Two 4 mm leads, side by side, enter a robot's tilting wrist along its axis. This part turns with the wrist, guides them through the fixed bearing sleeve, and turns the spool on which they wind. Datum: the wrist's middle plane, outwards in mm.

- Wrist: a 43 bore from 25 to 28.5, then a 47 bearing seat. The part must be fixed here without screws.
- The bearing's outer ring begins at 30; nothing may come closer to it than 0.5.
- Fixed sleeve: bore 18 from 30 to 49, then 34 up to 61.
- Spool: bore 16.3 from 62 to 68, held by an M3 set screw at 66.
- Bought grommet that grips the leads: needs an 11 bore, with its 12.8 flange at 54, put in from outside.
- ±135° of travel; the torque is only that of winding two leads.
- 400 a year.

A stepped tube does all three jobs, and every step is round, so it is turned. Aluminium 6061-T6 is light and strong enough for the small torque.

The foot is 3 mm long and 0.05 mm over the 43 mm bore, so a press fit holds it without screws. A 46 mm collar, 1 mm thick, sets its depth against the step. It ends at 29.5, which leaves the bearing its 0.5 mm.

From there the tube is 16 mm outside, 1 mm clear of the fixed sleeve all round, and runs to 68, through the spool's whole seat.

Inside, an 11 mm bore takes the grommet. At 54 it opens to 13 mm, so the grommet's flange rests on a step and can be pushed in from outside. The wall there is still 1.5 mm. The inner mouth widens to 20 mm, where the leads turn off into the wrist.

The part in CadQuery (millimetres):

```python
"""Lead tube."""

import cadquery as cq

IDLE_BEARING = (25, 47, 12)
WRIST_PASSAGE = 43
LEAD_TUBE_D, LEAD_TUBE_BORE, LEAD_TUBE_GRIP = 16, (11, 13), 0.05
LEAD_TUBE_FOOT, LEAD_TUBE_COLLAR, LEAD_TUBE_STEP, LEAD_TUBE_END = 25.5, 28.5, 54, 68
EDGE = 0.3

foot_r = (WRIST_PASSAGE + LEAD_TUBE_GRIP) / 2
collar_r = (IDLE_BEARING[1] - 1) / 2
collar_top = LEAD_TUBE_COLLAR + 1
tube_r = LEAD_TUBE_D / 2
recess_r = 20 / 2
recess_top = LEAD_TUBE_FOOT + 2
bore_r, end_bore_r = LEAD_TUBE_BORE[0] / 2, LEAD_TUBE_BORE[1] / 2

# (radius, height), with every outside corner chamfered
outside = [
    (foot_r - EDGE, LEAD_TUBE_FOOT),
    (foot_r, LEAD_TUBE_FOOT + EDGE),
    (foot_r, LEAD_TUBE_COLLAR),
    (collar_r - EDGE, LEAD_TUBE_COLLAR),
    (collar_r, LEAD_TUBE_COLLAR + EDGE),
    (collar_r, collar_top - EDGE),
    (collar_r - EDGE, collar_top),
    (tube_r, collar_top),
    (tube_r, LEAD_TUBE_END - EDGE),
    (tube_r - EDGE, LEAD_TUBE_END),
]
bore = [
    (recess_r + EDGE, LEAD_TUBE_FOOT),
    (recess_r, LEAD_TUBE_FOOT + EDGE),
    (recess_r, recess_top),
    (bore_r + EDGE, recess_top),
    (bore_r, recess_top + EDGE),
    (bore_r, LEAD_TUBE_STEP - EDGE),
    (bore_r + EDGE, LEAD_TUBE_STEP),
    (end_bore_r, LEAD_TUBE_STEP),
    (end_bore_r, LEAD_TUBE_END - EDGE),
    (end_bore_r + EDGE, LEAD_TUBE_END),
]

result = (
    cq.Workplane("XZ")
    .polyline(outside + bore[::-1])
    .close()
    .revolve(360, (0, 0, 0), (0, 1, 0))
)
```
